Two M8 stainless bolts, 56 mm apart, hold each 80 x 30 mm copper conductor down in our circuit breaker's moulded case. We need the piece that they screw into from above. There are six conductors in a breaker, so 12,000 a year, all alike.

The conductor rests on ribs 14 mm high, and your piece bears on their undersides. Each bolt passes midway between two ribs that are 5.6 mm wide and 14 mm apart between centres. The ribs reach 9 mm ahead of the bolts.

The tightest place gives you 79 mm across the conductor, 9.5 mm below the ribs, and 9 mm behind the bolts' axes.

The conductor carries 3,200 A at 50 Hz, partly between the bolts, and on three of the six a steel plate lies under the bolt heads. In a fault, 220 kA peak flows in opposite directions in two bars 112 mm apart. That lifts a 95 mm length with up to 8 kN, or 4 kN a bolt. The nuts can't be reached with a spanner.

With no room for a spanner, both threads go into one bar: each bolt stops it turning about the other. It is sawn from flat stock and tapped twice, which needs no tooling at 12,000 a year.

Stainless 304 is chosen because it is practically non-magnetic. A bar and bolts of ordinary steel, with the steel plate above, could close an iron ring round part of a 3,200 A alternating current and heat up. The price is that stainless bolts can gall and seize in a stainless thread, before they clamp the conductor. So their threads are coated with molybdenum disulphide anti-seize paste before they are driven, and tightened to 12 N m. With friction between 0.2 and 0.1, that clamps with 6 to 10 kN a bolt: more than the fault's 4 kN, and well below the 16 kN at which an M8 bolt of A2-70 yields. On the 166 mm2 of rib that the bar touches beside each bolt, 10 kN is 60 MPa, about half of what the case's BMC bears in compression.

- Length 74 mm: it reaches 37 mm each side of the middle and so bears on all four ribs, whose outer sides are at 37.8 mm.
- Width 16 mm: 8 mm behind the bolts, which leaves 1 mm to the wall.
- Thickness 8 mm: a full bolt diameter of thread, against 6.8 mm in a standard M8 nut, for the up to 10 kN that a bolt clamps with, more than the fault's 4 kN. It leaves 1.5 mm below.

The ribs begin 4.2 mm from each bolt's axis, right beside the thread, so the clamping force hardly bends the bar.

CAD program (build123d, mm):

```python
"""Nut bar. Takes both bolts of a conductor, under the ribs that carry it. It and the bolts are not magnetic, so that no iron ring closes round the phase."""

from build123d import *

ZERO = (0, 0)
SIDES = (-1, 1)  # left, right
CUT = Mode.SUBTRACT
BAR_BOLT_X, NUT_BAR = 28, (74, 16, 8)


def pads(points, width, height, r=0):
    with BuildSketch() as s, Locations(*points):
        RectangleRounded(width, height, r) if r else Rectangle(width, height)
    return s.sketch


def discs(points, d):
    with BuildSketch() as s, Locations(*points):
        Circle(d / 2)
    return s.sketch


def prism(plane, sketch, length, mode, taper):
    if not taper:
        return extrude(plane * sketch, length, mode=mode)
    drafted = extrude(sketch, abs(length), taper=taper, mode=Mode.PRIVATE)
    return add(plane * (drafted if length > 0 else drafted.mirror(Plane.XY)), mode=mode)


def along_z(sketch, z0, z1, mode=Mode.ADD, taper=0):
    """Extrudes a sketch in (x, y)."""
    return prism(Plane.XY.offset(z0), sketch, z1 - z0, mode, taper)


length, width, thick = NUT_BAR
with BuildPart() as p:
    along_z(pads([ZERO], length, width), -thick, 0)
    along_z(discs([(s * BAR_BOLT_X, 0) for s in SIDES], 8), -thick, 0, CUT)  # M8; anti-seize paste on the bolts keeps stainless from galling in stainless

result = p.part
```
